The wearer frees a prosthetic arm from its liner by pushing a catch with one fingertip, and this part carries the push through the arm's wall. Measured out from the arm's axis, the catch ends in a flat, M3 tapped face at 22.1 mm, and the wall's outer surface lies at 40.5 mm, with an 11 mm guide hole that opens into a 16 mm dish; an M3 × 16 cap screw joins the two and should enter the catch by 6 mm. The travel is 2.1 mm inward at up to 22 N, a bench edge or flat strap must never press it, and it gets wet, with 40 needed a year.

A flat object can't press what lies below the surface, so the button is 17.4 mm long and ends 1 mm under the wall's outside, where a fingertip still reaches it in the dish.

It is turned from acetal rod in one chucking; acetal slides in the guide without grease and doesn't mind water. At 10 mm across it has 0.5 mm a side in the hole, so it follows the catch without binding.

The screw goes in from outside. A 6 mm counterbore, 7.4 mm deep, hides its head and leaves a 10 mm floor, so 6 mm of the 16 mm screw enters the catch. The ring left for the finger carries 22 N at about 0.6 MPa. Both ends are chamfered 0.5 mm.

The part in FreeCAD (millimetres):

```python
"""Release button. Z points outward from the arm's axis, and z = 0 is the end on the catch's face, 22.1 mm from that axis."""

import FreeCAD as App
import Part
from FreeCAD import Vector

PAWL_NOSE = 14
PAWL_NECK_L = 6
PAWL_OFFSET = 2.1
BUTTON_D, BUTTON_FLOOR, BUTTON_BORE = 10, 10, 6
BUTTON_SUNK = 1
BUTTON_X = PAWL_OFFSET + PAWL_NOSE + PAWL_NECK_L
BAND_D = 81
BUTTON_L = BAND_D / 2 - BUTTON_SUNK - BUTTON_X
CLEAR = {3: 3.4, 4: 4.5, 5: 5.5}
LEAD_IN = 0.5

button = Part.makeCylinder(BUTTON_D / 2, BUTTON_L)
rims = [e for e in button.Edges if isinstance(e.Curve, Part.Circle)]
button = button.makeChamfer(LEAD_IN, rims)

hole = Part.makeCylinder(CLEAR[3] / 2, BUTTON_L + 2, Vector(0, 0, -1))
bore = Part.makeCylinder(BUTTON_BORE / 2, BUTTON_L - BUTTON_FLOOR + 1, Vector(0, 0, BUTTON_FLOOR))
button = button.cut(hole).cut(bore)

result = button
Part.show(result)
```
